- One of four that hold the inner glass of an oven door at its corners. The glass must come off for cleaning with a screwdriver.
- Seat: flat steel, the datum, with a pilot hole for a 4.2 x 9.5 mm tapping screw (head 8 mm wide, 3.1 high).
- Glass: 4 mm toughened, 1.7 kg, lying on a soft strip that is 1.4 mm thick when free and should be squeezed to about 1.
- Each corner of the glass is cut off at 45 degrees; the cut edge passes 7 mm from the screw's axis.
- With the door upright, the two lower keepers carry the glass: 12 N each, square to the cut edge.
- The oven's front frame is 11.5 mm from the seat when the door is shut.
- Beside an oven at 280 °C, outside its seal.
- 240,000 a year.

Glass must not touch steel or be clamped hard, so the keeper sets the gap itself. Its boss is 5 mm high and stands on the seat. Glass and free strip measure 5.4, so tightening the screw squeezes the strip by 0.4 mm and no more.

It is round, so it fits all four corners and need not be turned to suit the cut edge. The boss is 13 mm across and leaves 0.5 mm to the cut edge, which rests on it when the door is upright. A flange 23 mm across and 2 thick reaches 4.5 mm over the glass.

The screw's head sits in a recess on a 2.5 mm floor, below the flange's face. The whole is 7 mm high and stays 4.5 mm clear of the frame.

I mould it in PPS with 40% glass fibre, which keeps its strength beside a hot oven better than common nylons. The mould parts under the flange.

The part in OpenSCAD (millimetres):

```openscad
// Pane keeper.

$fn = 96;

CLEAR = 4.5;
GLASS = 4;
BOND = 1;
KEEPER_D = 13;
KEEPER_LIP = 5;

r = KEEPER_D / 2;
h = BOND + GLASS;

rotate_extrude()
    polygon([
        [CLEAR / 2, 0],
        [r - 0.2, 0],
        [r, h],
        [r + KEEPER_LIP, h],
        [r + KEEPER_LIP - 0.1, h + 2],
        [4.5, h + 2],
        [4.3, 2.5],
        [CLEAR / 2, 2.5],
    ]);
```
